This gear sets how fast cloth is drawn off a knitting machine, and the mill swaps it, together with its mating wheel, to suit the cloth. It sits on a shaft end outside a side wall. Distances count from the wall's outer face.

- Shaft: 20 mm, with a flat 1 mm deep and 12 mm long, centred at 42, for a set screw. The shaft ends at 52.
- Mating wheel: 30 teeth, module 4, 20° pressure angle, teeth from 12 to 32. Its axis is 100 mm away. Two belt pulleys turn with it: one of 67 mm diameter from 32 to 52, and one of 164 mm from 52 to 68.

The gear turns at 60 rpm and passes about 3.5 N m, three shifts a day. A guard covers it, but lint still gets into the grease. A fitter with a hexagon key should be able to take it off outward. 120 a year.

The centre distance fixes the teeth: 100 × 2 / 4 = 50 in all, so 20 here, with a tip diameter of 88 mm.

Strength is no issue. The teeth carry 3.5 / 0.04 = 88 N. Wear is, because lint and grease run through the mesh day and night. I hob the gear from 16MnCr5 and case harden the teeth, then grind the bore so that hardening doesn't leave it out of true.

The teeth run from 11 to 33, 1 mm past the mating wheel on each side, so that small errors along the shaft cost no contact.

A hub of 34 mm stands outward to 51, with an M6 set screw at 42, over the flat and clear of the teeth. On the flat, at 9 mm radius, the screw holds 3.5 / 0.009 = 389 N. The mating wheel comes off first, as its large pulley overlaps this gear. Then loosen the set screw, and the gear slides off. The bore has 0.5 mm lead-ins for putting it back.

The part in FreeCAD (millimetres):

```python
"""Change pinion."""

import FreeCAD as App
import Part
from FreeCAD import Vector
from math import acos, cos, degrees, pi, radians, sin, tan

BACKLASH = 0.05
SPUR_MODULE = 4
SPUR_TEETH = (20, 30)  # this gear, mating wheel
CHANGE_Z = (12, 32)
HUB_SCREW = 42
UP = Vector(0, 0, 1)
IN = Vector(-1, 0, 0)


def polar(r, angle, z):
    a = radians(angle)
    return Vector(r * cos(a), r * sin(a), z)


def flank(module, teeth, backlash):
    """Root radius, then (radius, half angle of the tooth) from base circle to tip of a 20 degree involute."""
    pitch = module * teeth / 2
    base, root, tip = pitch * cos(radians(20)), pitch - 1.25 * module, pitch + module
    unroll = lambda r: tan(acos(base / r)) - acos(base / r)
    radii = [base, (base + tip) / 2, tip]
    return root, [(r, degrees((pi * module / 2 - backlash) / (2 * pitch) + unroll(pitch) - unroll(r))) for r in radii]


def spur_teeth(module, teeth, z0, z1):
    """Below the base circle of a small gear lies the root fillet."""
    root, side = flank(module, teeth, BACKLASH * module)
    base, foot = side[0]
    below = [(root + up * (base - root), foot + degrees(out * module / root)) for up, out in ((0, 0.35), (0.27, 0.12), (1, 0))]
    edges = []
    for k in range(teeth):
        a = 360 * k / teeth
        rise = [polar(r, a - h, z0) for r, h in below + side[1:]]
        fall = [polar(r, a + h, z0) for r, h in reversed(below + side[1:])]
        following = polar(root, a + 360 / teeth - below[0][1], z0)
        edges += [
            Part.Arc(*rise[:3]).toShape(),
            Part.Arc(*rise[2:]).toShape(),
            Part.makeLine(rise[-1], fall[0]),
            Part.Arc(*fall[:3]).toShape(),
            Part.Arc(*fall[2:]).toShape(),
            Part.makeLine(fall[-1], following),
        ]
    return Part.Face(Part.Wire(edges)).extrude(UP * (z1 - z0))


def change_pinion(hub=34, bore=20, lead_in=0.5):
    """The wall's outer face is z = 0, and z points outward."""
    start, top, end = CHANGE_Z[0] - 1, CHANGE_Z[1] + 1, HUB_SCREW + 9
    gear = spur_teeth(SPUR_MODULE, SPUR_TEETH[0], start, top)
    gear = gear.fuse(Part.makeCylinder(hub / 2, end - top, Vector(0, 0, top))).removeSplitter()

    r = bore / 2
    corners = [
        (0, start),
        (r + lead_in, start),
        (r, start + lead_in),
        (r, end - lead_in),
        (r + lead_in, end),
        (0, end),
        (0, start),
    ]
    section = Part.Face(Part.makePolygon([Vector(x, 0, z) for x, z in corners]))
    gear = gear.cut(section.revolve(Vector(0, 0, 0), UP, 360))

    # set screw, M6, through one side of the hub
    screw_hole = Part.makeCylinder(6 / 2, (hub - bore) / 2 + 5, Vector(hub / 2 + 1, 0, HUB_SCREW), IN)
    return gear.cut(screw_hole)


result = change_pinion()
Part.show(result)
```
